- Clear front of a plush cat's eye; people look straight into it, and children pull at it.
- Datum: rear face of the socket's lip, z forward.
- Socket (ABS): hole 16.2 through a lip 1.2 thick; behind it a pocket 18.3 across. The lens goes in from behind.
- Face cloth lies on the lip, up to z = 2.7, with a 16 mm hole. The lens should bulge out of the fur, at most 6 mm.
- Behind: a coloured iris nests in the hollow and presses on the lens's rear rim at z = -1.2.
- Pull: 90 N forward.
- Indoors; wiped with a damp cloth.
- 40,000 a year.

Looks and the pull decide this piece. I choose acrylic for its clarity and hard surface, moulded in a polished tool.

A flange, 18 mm across and 1.2 mm thick, sits behind the lip and overlaps it by 0.9 mm all round. A 90 N pull shears it at 90 / (π x 16 x 1.2) = 1.5 MPa, so the lens can't come out forward even if its cement fails. The flange is also hidden, which makes it the place for the gate's mark.

From it a 16 mm barrel passes lip and cloth and ends in a dome that rises 4.2 mm, with its top 4.5 mm proud of the fur. The wall is 1 mm throughout: an even wall doesn't distort the iris, and the hollow lets the iris come close behind the surface. Barrel and hollow taper slightly for the mould. Acrylic is brittle, so the dome has to prove itself in falls.

CAD program (build123d, mm):

```python
"""Eye lens. Z points forward; z = 0 lies 8.8 mm behind the brief's datum, the rear face of the socket's lip."""

import math
from functools import cache
from build123d import *

CLOTH = 1.5
FAR = 600
EYE_Y = -163
EYE_D = 16
DRAFT = 0.6
LENS_WALL = 1
LENS_RISE = 4.2
LENS_FLANGE = (18, 1.2)
BARREL_LIP = 1.2
EYE_BOARD_Y = -151.5


def room(x=(-FAR, FAR), y=(-FAR, FAR), z=(-FAR, FAR)):
    """The box between those limits."""
    x, y, z = sorted(x), sorted(y), sorted(z)
    return Solid.make_box(x[1] - x[0], y[1] - y[0], z[1] - z[0], Plane((x[0], y[0], z[0])))


def post(at, d, tip, root, draft=DRAFT, plane=Plane.XY):
    """A boss or a core pin along the plane's normal, d across at its tip and growing toward its root."""
    length = abs(root - tip)
    base = Plane(plane.from_local_coords((*at, tip)), plane.x_dir, plane.z_dir * math.copysign(1, root - tip))
    return Solid.make_cone(d / 2, d / 2 + length * math.tan(math.radians(draft)), length, base) if draft else Solid.make_cylinder(d / 2, length, base)


def bore(at, d, start, end, plane=Plane.XY):
    return post(at, d, start, end, 0, plane)


BARREL_FRONT = -EYE_Y - CLOTH
FLANGE_TOP = BARREL_FRONT - BARREL_LIP + EYE_BOARD_Y
FLANGE_SEAT = FLANGE_TOP - LENS_FLANGE[1]


@cache
def eyeball(inset):
    """The lens's dome and the barrel under it, solid, that far under its outside."""
    edge = EYE_BOARD_Y - EYE_Y + 0.3
    ball = ((EYE_D / 2) ** 2 + LENS_RISE ** 2) / (2 * LENS_RISE)
    with BuildPart() as eye:
        with Locations((0, 0, edge + LENS_RISE - ball)):
            Sphere(ball - inset)
        add(room(z=(edge - inset - 1, FAR)), mode=Mode.INTERSECT)
        add(bore((0, 0), EYE_D, 0, edge - inset - 1))
        add(post((0, 0), EYE_D - 2 * inset - 0.3, edge + LENS_RISE, 0), mode=Mode.INTERSECT)
    return eye.part.solid()


with BuildPart() as lens:
    add([eyeball(0), bore((0, 0), LENS_FLANGE[0], FLANGE_SEAT, FLANGE_TOP)])
    add([eyeball(LENS_WALL), room(z=(-FAR, FLANGE_SEAT))], mode=Mode.SUBTRACT)

result = lens.part
```
